A drag chain's moving end has to ride beside the right end of a gantry's beam, and needs a support there. Zero is the right end of the beam's top profile, at its back edge.

The profile's top is flat and 15 deep. A slot for M3 nuts runs along it, 10 ahead of the back edge. An end plate, flush with the top, continues it to 10 right of zero. Beyond that is air.

The chain end sits on your part, just above the level of the profile's top, centred 39 right of zero. It is 28 wide, and its base reaches from 8 to 32 ahead of the back edge. Two M3 holes, 13 apart sideways, lie 19 ahead.

Chain and cables weigh little, but people lean on such things when they wipe the table: allow 100 N at the outer end. 400 a year.

The chain end sits just above the level of the beam's top, so a flat strip under it does the job and needs no bend. It is cut by laser, with all its holes, and tumbled to take off the edges.

The strip is 74 × 31 mm and covers the whole base of the chain end. Its left end lies 21 mm along the profile, with two M3 holes 13 apart over the nut slot. The other two holes match the chain.

A leaning hand sets the thickness. From the end plate's edge to the strip's outer end is about 43 mm, so 100 N bends it with 4.3 N m. At 3 mm thick that is 4,300 / (31 × 9 / 6) = 92 N/mm², less than half the yield strength of 304 stainless. Even if the screw nearer that edge, 14 mm from it, holds alone, it takes 4,300 / 14 = about 310 N, which an M3 bears easily. Stainless also needs no coating where hands and cables rub.

The part in OpenSCAD (millimetres):

```openscad
// Y chain bracket.
//
// The origin is the strip's front left corner, on its underside: 21 left of the brief's zero and 35 ahead of it.
// X points right, Y to the back and Z up. In the constants, the brief's zero lies at x = 226, y = 242.

$fn = 96;

CLEAR = 3.4;  // M3
SIDE_SLOT_H = 10;
CARRIAGE_L = 54;
Y_AT = 217;
FOOT_L = 70;
UPRIGHT_T = 18;  // thickness of the support behind the beam
BEAM_BACK = Y_AT - CARRIAGE_L / 2 + FOOT_L - UPRIGHT_T;
CHAIN_W = 28;
END_PAIR_AT = 21;
END_PAIR_SPAN = 13;
SHELF_T = 3;  // to bear a hand
SHELF_L = 74;
SHELF_W = 31;
SHELF_LEFT = 205;
SHELF_FRONT = 207;
SHELF_SCREWS = [4, 17];
BEAM_SLOT_Y = BEAM_BACK - SIDE_SLOT_H;
Y_CHAIN_X = SHELF_LEFT + SHELF_L - CHAIN_W / 2;
Y_CHAIN_PIN = 244;
CORNER_R = 1.5;
SHELF_HOLES = [for (x = SHELF_SCREWS) [x, BEAM_SLOT_Y - SHELF_FRONT]];
SHELF_CHAIN_HOLES = [for (side = [-1, 1])
    [Y_CHAIN_X - SHELF_LEFT + side * END_PAIR_SPAN / 2, Y_CHAIN_PIN - END_PAIR_AT - SHELF_FRONT]];

module shelf() {
    linear_extrude(SHELF_T)
        difference() {
            offset(r = CORNER_R)
                offset(delta = -CORNER_R)
                    square([SHELF_L, SHELF_W]);
            for (p = concat(SHELF_HOLES, SHELF_CHAIN_HOLES))
                translate(p)
                    circle(d = CLEAR);
        }
}

shelf();
```
